We need a roller for the swinging frame that keeps plastic film taut. The film wraps about half round it and lifts the frame as it is drawn off.

- It turns between two arms, their inner faces 419 mm apart. Each arm holds a ball bearing, 5 x 16 x 5 mm, whose 1 mm flange stands on the inner face, so the bearings' faces are 417 mm apart. Only the inner ring, 8.5 mm across, may be touched; the shield round it lies 0.3 mm back.
- The film is 54 mm wide, and its middle runs 181.5 mm from the front arm. Tension is about 3 N and speed 200 mm/s.
- A parallel tie rod, 8 mm thick, lies 17 mm away, centre to centre.

Some weight is welcome, since the frame's weight makes the tension. Dry room; 30 a year.

Two strands of 3 N load the roller with 6 N, not quite in its middle. A solid 10 mm bar bends by 6 x 180.5² x 236.5² / (3 x 193,000 x 491 x 417) = 0.09 mm under that, so the film runs true. An 8 mm bar would bend more than twice as far.

I take bright stainless 303 bar. It is smooth enough for film as delivered, does not rust, and cuts threads well. At 0.26 kg it also adds the wanted weight, which a light tube would not.

Turned journals are unnecessary. The bar is sawn to 415 mm, and each end is drilled and tapped M5, 12 mm deep. A screw through the 5 mm bearing serves as the journal. The length leaves 1 mm at each end for a washer. At 10 mm across it is wider than the inner ring, but touches nothing else, since the shield lies 0.3 mm back.

The model, in CadQuery:

```python
"""Dancer roller, along z. Its front end is at z = 0, 2 mm from the front arm's inner face; the y values below are measured from the film's middle."""

import cadquery as cq

PITCH = {3: 0.5, 4: 0.7, 5: 0.8, 6: 1, 8: 1.25, 14: 1}  # ISO metric; M14 x 1 is a fine thread


def pair(half, middle=0):
    return middle - half, middle + half


BEARING_FLANGE = {608: (25, 1.5), 625: (18, 1)}  # F608ZZ and F625ZZ: each pair holds its shaft between its two flanges
FRONT_POST_Y = (-182, -170)
REAR_POST_Y = (226, 238)
SUPPORT_T = 10
FRONT_SUPPORT_Y, REAR_SUPPORT_Y = pair(SUPPORT_T / 2, sum(FRONT_POST_Y) / 2), pair(SUPPORT_T / 2, sum(REAR_POST_Y) / 2)
DANCER_PLAY = 0.5
DANCER_ROLLER_D = 10
DANCER_Y = FRONT_SUPPORT_Y[0] - DANCER_PLAY, REAR_SUPPORT_Y[1] + DANCER_PLAY


def tapped(body, m, face, depth):
    """A blind thread in the middle of the selected face, with three pitches of core hole under it."""
    body = body.faces(face).workplane().hole(m, depth)
    return body.faces(face).workplane().hole(m - PITCH[m], depth + 3 * PITCH[m])


DANCER_SPAN = DANCER_Y[0] + BEARING_FLANGE[625][1], DANCER_Y[1] - BEARING_FLANGE[625][1]
WASHER = {4: (9, 4.3, 0.8), 5: (10, 5.3, 1), 6: (12, 6.4, 1.6)}  # ISO 7089
d = DANCER_ROLLER_D
m = 5
length = DANCER_SPAN[1] - DANCER_SPAN[0] - 2 * WASHER[5][2]

part = cq.Workplane("XY").circle(d / 2).extrude(length)
for face in ("<Z", ">Z"):
    part = tapped(part, m, face, 12)

result = part
```
